- Right-hand finger of an escapement: it blocks a queue of workpieces, then withdraws 8 mm.
- Datum: shank axis at the body's end face, finger out; x outward, y away from the cover, z into the body.
- Guide slot 4.2 x 6.8 mm before hard anodising, closed at z 31.2. Wanted play after all coatings: about 0.035 mm. From z 9.8 to 26.4 the outer wall is only a rail, from y 1.8 to 3.4. The full wall's edge at z 26.4 is rounded to 1.6 mm, which leaves room for a fillet above the lug; the outer corner of the slot's closed end has a 1.6 mm radius too.
- Piston rod at x 5.85, y 0.7, with a 2 mm neck from z 13.05 to 17.8. The finger goes on from the front and must put no side load on the rod.
- A 2.5 mm roller pin at x 2.65, z 15.5, along y; 32 N at y -7.0.
- Lug room: x to 11.3, z 9.8 to 26.4, including 8.2 mm of travel.
- The tip reaches 20 mm or more outside, takes an M2.5 screw for a blade, and carries 10 N sideways.
- Rod forces: 35 N out, 26.6 N in. 2,000 a year.

Long reach on a short guide makes this a wear problem. I choose C45, milled, with the shank induction hardened, ground and nickel plated. The shank is ground to 4.12 x 6.72 mm, so that the coatings use up part of the 0.08 mm and leave the wanted play. With 23.5 mm outside, bending is 235 N mm / 19 mm³ = 12 MPa.

A tail runs on to z 22.6, so the guide is nearly as long as the reach. Its end stays 0.4 mm short of the slot's end when withdrawn.

The lug is 4.6 mm high and stops 0.15 mm in front of the rail, which can then guide the shank behind it. A fork 2.3 mm wide, open to the back, drops over the 2 mm neck with 0.15 mm of room in front and to each side.

The roller pin presses into a 2.48 mm seat, 5 mm deep. The hole goes right through, so a worn pin can be driven out.

The part in CadQuery (millimetres):

```python
"""Finger B."""

import math
import cadquery as cq

EDGE = 0.2  # broken edges
LEAD = 0.3  # lead-in chamfers
PITCH = {2: 0.4, 2.5: 0.45, 3: 0.5, 6: 0.5}  # ISO metric threads: M6 fine, the others coarse
CHIP_ROOM = 1.2  # drilled beyond a blind thread
BORE_X, BORE_Y = 10.2, 1.4
PRESS = 0.02
REAM_STOCK = 0.15
FINGER_X, FINGER_Y, REACH = 4.35, 0.7, 23.5
SLOT_W, SLOT_T = 4.2, 6.8
GUIDE_PLAY = 0.08  # 0.035 after anodising and plating
FINGER_W, FINGER_T = SLOT_W - GUIDE_PLAY, SLOT_T - GUIDE_PLAY
FINGER_TOP, TAIL_CORNER = 22.6, 1.2  # a tail past the lug guides the finger on all four faces, as far as the cover reaches
LUG_TOP, LUG_T, LUG_END, LUG_R = 17.8, 4.6, 12.8, 1.6
RAIL_Y, RAIL_GAP = 2.5, 0.15  # a slot's outer wall runs on behind the lug as a rail
LUG_BACK = RAIL_Y - RAIL_GAP
FORK_W = 2.3  # slot for the rod's neck
BLADE_D, BLADE_DEEP = 2.5, 5  # M2.5 thread for a blade
PIN_D = 2.5
PIN_X = 7
PIN_Z = LUG_TOP - LUG_T / 2
PIN_SEAT = LUG_BACK - FINGER_Y + FINGER_T / 2


def turned(*profile):
    """A solid of revolution about z through (diameter, z) points."""
    return (
        cq.Workplane("XZ")
        .polyline([(d / 2, z) for d, z in profile])
        .close()
        .revolve(360, (0, 0, 0), (0, 1, 0))
    )


def drilling(*steps, lead=0.0, point=140):
    """A stepped hole down from z = 0: (diameter, depth) pairs, a chamfered mouth and the drill's point."""
    mouth = steps[0][0]
    profile, top = [(0, 0)] + [(mouth + 2 * lead, 0)] * bool(lead), lead
    for d, depth in steps:
        profile += [(d, -top), (d, -depth)]
        top = depth
    return turned(*profile, (0, -top - d / 2 / math.tan(math.radians(point / 2))))


def tapped(d, depth, drilled=None):
    """A blind thread with its core hole."""
    return drilling((d, depth), (d - PITCH[d], drilled or depth + CHIP_ROOM), lead=EDGE / 2)


def pin_seat(d, reamed, depth, drilled, lead=LEAD):
    """A hole for a pin of diameter d, which stops where the reaming ends."""
    return drilling((reamed, depth), (d - REAM_STOCK, drilled), lead=lead)


def finger_blank():
    """The right-hand finger about its own middle, with broken edges."""
    half, end, under = FINGER_W / 2, LUG_END - FINGER_X, LUG_TOP - LUG_T
    outline = [
        (-half, -REACH),
        (half, -REACH),
        (half, under),
        (end - LEAD, under),
        (end, under + LEAD),
        (end, LUG_TOP - LEAD),
        (end - LEAD, LUG_TOP),
        (half, LUG_TOP),
        (half, FINGER_TOP - TAIL_CORNER),
        (half - TAIL_CORNER, FINGER_TOP),
        (-half + LEAD, FINGER_TOP),
        (-half, FINGER_TOP - LEAD),
    ]
    lug_corners = cq.selectors.BoxSelector(
        (half - 0.1, -1, under - 0.1), (half + 0.1, 1, LUG_TOP + 0.1)
    )
    return (
        cq.Workplane("XZ")
        .polyline(outline)
        .close()
        .extrude(FINGER_T / 2, both=True)
        .edges("|Y")
        .edges(lug_corners)
        .fillet(LUG_R)
        .faces("|Y")
        .edges()
        .chamfer(EDGE / 2)
    )


# The lug's back clears the rail; the fork for the rod's neck is open that way
lug_back = cq.Workplane("XY", origin=(FINGER_W / 2, LUG_BACK - FINGER_Y, 0)).box(
    LUG_END, FINGER_T, FINGER_TOP, centered=False
)
fork = cq.Workplane("XY", origin=(BORE_X - FINGER_X, BORE_Y - FINGER_Y - FORK_W / 2, 0)).box(
    FORK_W, FINGER_T, FINGER_TOP, centered=(True, False, False)
)
fork_mouth = (
    cq.Workplane("XY", origin=(BORE_X - FINGER_X, LUG_BACK - FINGER_Y, 0))
    .polygon(4, FORK_W + 2 * LEAD)
    .extrude(FINGER_TOP)
)

pin_hole = (
    pin_seat(PIN_D, PIN_D - PRESS, PIN_SEAT, FINGER_T + EDGE)  # drilled through, so that a worn pin can be driven out
    .rotate((0, 0, 0), (1, 0, 0), 90)
    .translate((PIN_X - FINGER_X, -FINGER_T / 2, PIN_Z))
)
blade_hole = (
    tapped(BLADE_D, BLADE_DEEP)
    .rotate((0, 0, 0), (1, 0, 0), 180)
    .translate((0, 0, -REACH))
)

result = (
    finger_blank()
    .cut(lug_back)
    .cut(fork)
    .cut(fork_mouth)
    .cut(pin_hole)
    .cut(blade_hole)
)
```
